The post of a leash arm is held at its height by an M8 × 30 hexagon bolt that presses on the post's corner. Design the knob that turns this bolt; they become one piece.

The bolt's head is 13 mm across flats and 5.3 mm high. It runs in a nut whose outer face is 15.2 mm from the post's corner, and the knob must not touch that nut when the bolt is tight. Outward from the nut there is free room.

A groomer tightens it to about 3 N m with one hand while the other holds the post, sometimes with wet fingers. It is loosened several times a day. 3,000 a year.

The knob is 38 mm across, so a hand closes round it; 3 N m then takes a couple of 79 N. Six shallow flutes give wet fingers a hold, and the domed end sits in the palm.

It is moulded in glass-filled PA6 over the bolt's head. The hexagon takes the torque, so nothing relies on adhesion. The head sits directly under the 2.5 mm end wall. The hub widens from 15 mm at its tip to 21 mm at its root to keep plastic round the head's 15 mm corners.

With the bolt tight, its head is 30 mm from the post. The hub reaches 12.2 mm down the shank from there and ends 2.6 mm short of the nut.

The rest is a hollow shell with six 1.5 mm ribs and 2° of draft, so it cools quickly and leaves the mould. The hub cools last: just under the bolt's head it is 5.6 mm thick round the shank, against 2.5 mm in the shell. A void there would lie below the hexagon, which takes the torque.

The part in CadQuery (millimetres):

```python
"""Height knob. Its skirt's open edge is z = 0 and the bolt points down; when tight, it meets the post's corner at z = -21.8."""

from math import cos, radians, tan
import cadquery as cq

HEIGHT_KNOB = (19, 10, 6, 6, 10, 1.5, 6)
KNOB_WALL, KNOB_EDGE, KNOB_DRAFT, RIB_T = 2.5, 3.2, 2, 1.5  # hollow underside
HUB_D = (15, 21)  # at its end and at its root
HUB_OUT = 4
STUD_D, STUD_L = 8, 30
HEX = (13, 5.3)


def knob_form(knob, inset):
    """A fluted, domed body that stands on z = 0."""
    r, skirt, dome, flutes, flute_r, flute_depth, lobe_r = knob
    height, sphere_r = skirt + dome, (r**2 + dome**2) / (2 * dome)
    outlines = []
    for z in (0, height):
        less = inset + z * tan(radians(KNOB_DRAFT))
        outline = (
            cq.Sketch()
            .circle(r - less)
            .parray(r + flute_r - flute_depth, 0, 360, flutes)
            .circle(flute_r + less, mode="s")
            .reset()
            .vertices()
            .fillet(lobe_r - less)
            .reset()
        )
        outlines.append(outline.moved(cq.Location((0, 0, z))))
    ball = cq.Workplane("XZ", origin=(0, 0, height - sphere_r)).sphere(sphere_r - inset)
    return (
        cq.Workplane("XY")
        .placeSketch(*outlines)
        .loft(ruled=True)
        .intersect(ball)
        .faces("%SPHERE")
        .edges()
        .fillet(KNOB_EDGE - inset)
    )


def make_hex_bolt(d, length, z):
    flats, head = HEX
    shank = cq.Workplane("XY", origin=(0, 0, z)).circle(d / 2).extrude(-length)
    return (
        cq.Workplane("XY", origin=(0, 0, z))
        .polygon(6, flats / cos(radians(30)))
        .extrude(head)
        .union(shank)
    )


knob = HEIGHT_KNOB
r, skirt, dome, flutes = knob[:4]
inside = skirt + dome - KNOB_WALL
steel = make_hex_bolt(STUD_D, STUD_L, inside - HEX[1])

rib = (
    cq.Workplane("YX", origin=(0, 0, inside))
    .center(0, HUB_D[0] / 4 + r / 2)
    .rect(RIB_T, r)
    .extrude(inside - 1, taper=0.75)
)
room = knob_form(knob, KNOB_WALL)
for i in range(flutes):
    room = room.cut(rib.rotate((0, 0, 0), (0, 0, 1), (i + 0.5) * 360 / flutes))

hub = cq.Workplane(
    obj=cq.Solid.makeCone(HUB_D[0] / 2, HUB_D[1] / 2, HUB_OUT + inside, pnt=cq.Vector(0, 0, -HUB_OUT))
)
result = knob_form(knob, 0).cut(room).union(hub).cut(steel)
```
